Inside a slotted 12 mm air cylinder, this part joins two piston ends to the carriage outside and passes on 90 N either way. Distances are from the bore axis; the slot leans 40° rearward from upright and its neck is 2.6 wide. The piston ends reach in from both sides with webs 5.4 thick, each held by two 2 mm pins, 2.6 and 9.2 from the middle and 2 below the axis as seen along the slot.

A flexible sealing band passes through between yoke and pistons, its top 3.5 up the slot. Two plastic ramps, 2.2 thick, hook into the yoke's ends with 2.7 mm knobs, 9.4 from the middle at 7.1 and 10.8 up the slot. Behind the slot, the barrel's top lies 8.1 above the axis. The carriage's pocket, 14.05 long and 6.6 wide, is centred 10.75 behind the axis and runs from 11.5 to 17 above it. We build 1,500 a year.

Fork, blade and head have the same outline over the whole length, so the yoke is sawn from a 6061-T6 extrusion, 24 mm a piece. Only the boss, keyholes and pin holes are machined.

The fork fits the bore at 5.7 radius. Its 5.7 gap takes the piston webs and ends 3.7 up the slot, 0.2 above the band, which leaves a 2 mm bridge.

The blade is 2.2 thick, 0.2 clear of the neck on each side. It is weakest between the lower keyholes, where 16 mm of its length is solid: 90 N on a 10.5 mm lever gives 945/94 = 10 MPa.

Above the barrel the head carries an oblong boss, 14 x 6. It fits the pocket with 0.05 along the travel, 0.3 free on each side and 0.5 on top, so the carriage's guide and the bore can't bind each other. The 2.8 mm keyholes open to the yoke's ends through 1.7 mm necks.

CAD program (CadQuery, mm):

```python
"""Yoke. x runs along the travel from the yoke's middle, y to the rear and z up; the bore axis lies at y = 0, z = 13.5."""

import math
import cadquery as cq

bore_d, bore_z = 12, 13.5
slot_angle = 40  # the slot leans back from upright, toward the carriage's pocket
boss_l, boss_w, boss_r, boss_y, boss_from, boss_to, boss_lead = 14, 6, 2.4, 10.75, 24.6, 30, 0.4
band_top = 8.5
dip = 5
band_play = 0.2
yoke_l, fork_r, fork_w, fork_gap, fork_bottom, blade_t, head_w, head_z = 24, 5.7, 10, 5.7, -4, 2.2, 6.6, 22.4
key_d = 2.8
key_x = 9.4
key_ws = (7.1, 10.8)
key_neck = 1.7
pin_d = 2
pin_xs = (2.6, 9.2)
pin_w = -2
in_slot = cq.Workplane("XZ", origin=(0, 0, bore_z)).transformed(rotate=(-slot_angle, 0, 0))


def tan(degrees):
    return math.tan(math.radians(degrees))


def slanted(v, w):
    """y and z of a point that lies v across the slot and w up it."""
    s, c = math.sin(math.radians(slot_angle)), math.cos(math.radians(slot_angle))
    return v * c + w * s, bore_z - v * s + w * c


def up_to(v, z):
    """The point at height z on the line that runs up the slot, v from its middle."""
    y0, z0 = slanted(v, 0)
    return y0 + (z - z0) * tan(slot_angle), z


# the fork, drawn across and up the slot
across = cq.Workplane("YZ", origin=(0, 0, bore_z)).transformed(rotate=(0, 0, -slot_angle))
fork_sides = across.moveTo(0, fork_bottom + bore_d / 2).rect(fork_w, bore_d).extrude(yoke_l / 2, both=True)
gap = (
    across.moveTo(0, band_top - dip + band_play - bore_d / 2)
    .rect(fork_gap, bore_d)
    .extrude(yoke_l / 2, both=True)
    .edges("|X")
    .fillet(0.5)
)
fork = across.circle(fork_r).extrude(yoke_l / 2, both=True).intersect(fork_sides).cut(gap)

# the blade and the head, upright as in the product
front, rear = boss_y - head_w / 2, boss_y + head_w / 2
blade_y, blade_z = slanted(-blade_t / 2, fork_r - 1)
blade = (
    cq.Workplane("YZ")
    .polyline([
        slanted(blade_t / 2, fork_r - 1),
        up_to(blade_t / 2, head_z),
        (rear, head_z),
        (rear, boss_from),
        (front, boss_from),
        (front, blade_z + (front - blade_y) / tan(slot_angle)),
        (blade_y, blade_z),
    ])
    .close()
    .extrude(yoke_l / 2, both=True)
)

boss = (
    cq.Workplane("XY", origin=(0, boss_y, boss_from))
    .rect(boss_l, boss_w)
    .extrude(boss_to - boss_from)
    .edges("|Z")
    .fillet(boss_r)
    .faces(">Z")
    .edges()
    .chamfer(boss_lead)
)

# pin holes, and key holes with necks open to the yoke's ends
pins = (
    in_slot.pushPoints([(end * x, pin_w) for end in (-1, 1) for x in pin_xs])
    .circle(pin_d / 2)
    .extrude(fork_r, both=True)
)
keys = (
    in_slot.pushPoints([(end * key_x, w) for end in (-1, 1) for w in key_ws])
    .circle(key_d / 2)
    .extrude(fork_r, both=True)
)
necks = (
    in_slot.pushPoints([(end * yoke_l / 2, w) for end in (-1, 1) for w in key_ws])
    .rect(yoke_l - 2 * key_x, key_neck)
    .extrude(fork_r, both=True)
)

result = fork.union(blade).union(boss).cut(pins).cut(keys).cut(necks)
```
